- Last gear of a brush-roller drive; it also carries and turns the roller's driven end.
- Datum: its axis; z 0 at the gear case's roller-side face, in mm. The roller lies at negative z.
- Idler: 30 teeth, module 0.6, 20 degrees, unshifted, 22.5 away; teeth from z 6.4 to 11.0. Ratio wanted: 1.5 to 1 slower.
- The idler's larger gear passes 7.7 from this axis below z 6.4.
- Case bore: from z 0 to 6.8, drafted: 8.06 at z 0, 8.2 at z 6.8. Cover: z 11.2 to 13.0, with a 4.2 hole.
- Roller socket: 5.65 square, parallel from z −7.4 to −5.0, flaring to z −1.2. The roller tilts out of it by hand.
- 1,300 rpm, peak torque 0.2 N m, greased.
- 40,000 a year.

A ratio of 1.5 on a 30-tooth idler gives 45 teeth, with a pitch circle of 27 mm. The 4 mm face lies from z 6.9 to 10.9. That clears the idler's large gear by 0.5 mm and the cover by 0.3 mm.

Gear, journal and drive are one acetal moulding, so nothing has to be pressed or keyed. Acetal slides well and keeps its size. Peak tooth force is 0.2 / 0.0135 = 15 N, about 15 MPa at the root.

Below the gear an 8 mm journal runs in the case. Above, a 4 mm stub steadies it in the cover. Beyond the journal a 5.5 mm square, 7 mm long, enters the socket with almost 0.3 mm of play, so the roller can tilt out. Draft leaves it 5.4 mm across where the socket takes hold. In torsion a solid square of that size would see 200 / (0.208 × 5.4³) = 6.1 MPa; the 3 mm hole raises that to about 6.5 MPa.

A 3 mm hole up the middle and a 2 mm recess in the gear's face even out the walls, so the teeth shrink round.

The model, in CadQuery:

```python
"""Roller gear. Its journal ends in the square that drives the roller.

Here z 0 is the gear's roller-side face, 6.9 mm above the gear case's roller-side face.
"""

import math
import cadquery as cq

DRAFT = 0.6
MODULE = 0.6
BACKLASH = 0.1
FACE = 4
GEAR_LEVELS = (2.4, 6.9, 11.4)
ROLLER_TEETH = (30, 45)
ROLLER_DRIVE_ANGLE = 30


def polar(r, angle):
    return r * math.cos(math.radians(angle)), r * math.sin(math.radians(angle))


def teeth(count):
    """Involute teeth at 20 degrees, with a gap on +x."""
    pressure, pitch = math.radians(20), MODULE * count / 2
    base, tip, root = pitch * math.cos(pressure), pitch + MODULE, pitch - MODULE * 1.25
    thick = MODULE * math.pi / 2 - BACKLASH / 2

    def half(r):
        roll = math.acos(base / r)
        return math.degrees(thick / (2 * pitch) + math.tan(pressure) - pressure - math.tan(roll) + roll)

    profile = cq.Workplane("XY")
    for k in range(count):
        middle = 360 * (k + 0.5) / count
        rising, falling = ([polar(r, middle + s * half(r)) for r in (root, (root + tip) / 2, tip)] for s in (-1, 1))
        profile = profile.lineTo(*rising[0]) if k else profile.moveTo(*rising[0])
        profile = (
            profile.threePointArc(rising[1], rising[2])
            .lineTo(*falling[2])
            .threePointArc(falling[1], falling[0])
        )
    return profile.close()


level = GEAR_LEVELS[1]

gear = teeth(ROLLER_TEETH[1]).extrude(FACE)
pin = cq.Workplane("XY", origin=(0, 0, FACE)).circle(2).extrude(2)
recess = cq.Workplane("XY", origin=(0, 0, 2)).circle(10.8).circle(4).extrude(FACE - 2)
journal = cq.Workplane("YX").circle(4).extrude(level, taper=DRAFT)
square = (
    cq.Workplane("YX", origin=(0, 0, -level))
    .rect(5.5, 5.5)
    .extrude(7, taper=DRAFT)
    .rotate((0, 0, 0), (0, 0, 1), 45 + ROLLER_DRIVE_ANGLE)
)
bore = cq.Workplane("XY", origin=(0, 0, -level - 7)).circle(1.5).extrude(level + 7.5, taper=DRAFT)

result = gear.union(pin).cut(recess).union(journal).union(square).cut(bore)
```
